The lift motor at the rear of a drone hangs under this plate, and its speed controller stands on top. Both get hot.

Positions from the motor's axis, in mm, x across and y along:
- The motor has four M3 threads on a 25 circle, at (±12.5, 0) and (0, ±12.5). Its shaft end needs a clear hole of 9. Its base has cooling openings, 7.2 wide, 14.8 from the axis on the diagonals.
- The plate is held from above at four M3 threads on 52 x 62.
- The controller's holder is fixed by two 2.2 tapping screws from below, at (8, 30.5) and (−8, −30.5).
- The housing leaves room for 68 x 90.
- Peak thrust is 23 N upward, with 0.7 N m of torque.
- Yearly need: 300.

Heat rules out a plastic plate over the motor. Aluminium 6061-T6 sheet, 2.3 mm thick, carries the heat away and is stiff enough. It is flat, so a laser cuts everything in one go; anodising protects it.

The plate is 62 x 72 mm with corners of 5 mm. Taken as a beam over the 62 mm between screws, it sees 11.5 x 31 = 357 N mm in the middle. Some 46 mm of width remains beside the holes there, which gives 40 mm³ and 9 MPa, and it bends by less than 0.1 mm.

That leaves metal to spare, so four 15 mm holes at (±13, ±19) lighten it. They also uncover part of the motor's cooling openings and let air through to the controller. The M3 holes are 3.4 mm, and the two for the tapping screws 2.5 mm.

The model, in build123d:

```python
"""Rear motor plate."""

from build123d import *

SIDES = (1, -1)  # right, left
M3_CLEAR = 3.4
TAPPING_CLEAR = 2.5
REAR_MOTOR_HOLES = (25, 25)
MOTOR_PLATE, MOTOR_PLATE_SCREWS = (62, 72, 2.28), (52, 62)
CRADLE_SCREWS = [(8, 30.5), (-8, -30.5)]


def both(places):
    return [(side * x, *rest) for x, *rest in places for side in SIDES]


def holes(places, d):
    with Locations(*places):
        Circle(d / 2, mode=Mode.SUBTRACT)


def four(width, length, y=0):
    return both([(width / 2, y + length / 2), (width / 2, y - length / 2)])


SHAFT_HOLE = 9


def cross(sizes):
    return [(sizes[0] / 2, 0), (0, sizes[1] / 2), (-sizes[0] / 2, 0), (0, -sizes[1] / 2)]


PLATE_VENTS, PLATE_VENT_D = four(26, 38), 15

with BuildPart() as plate:
    with BuildSketch():
        RectangleRounded(*MOTOR_PLATE[:2], 5)
        holes([*cross(REAR_MOTOR_HOLES), *four(*MOTOR_PLATE_SCREWS)], M3_CLEAR)
        holes([(0, 0)], SHAFT_HOLE)
        holes(PLATE_VENTS, PLATE_VENT_D)
        holes(CRADLE_SCREWS, TAPPING_CLEAR)
    extrude(amount=MOTOR_PLATE[2])

result = plate.part
```
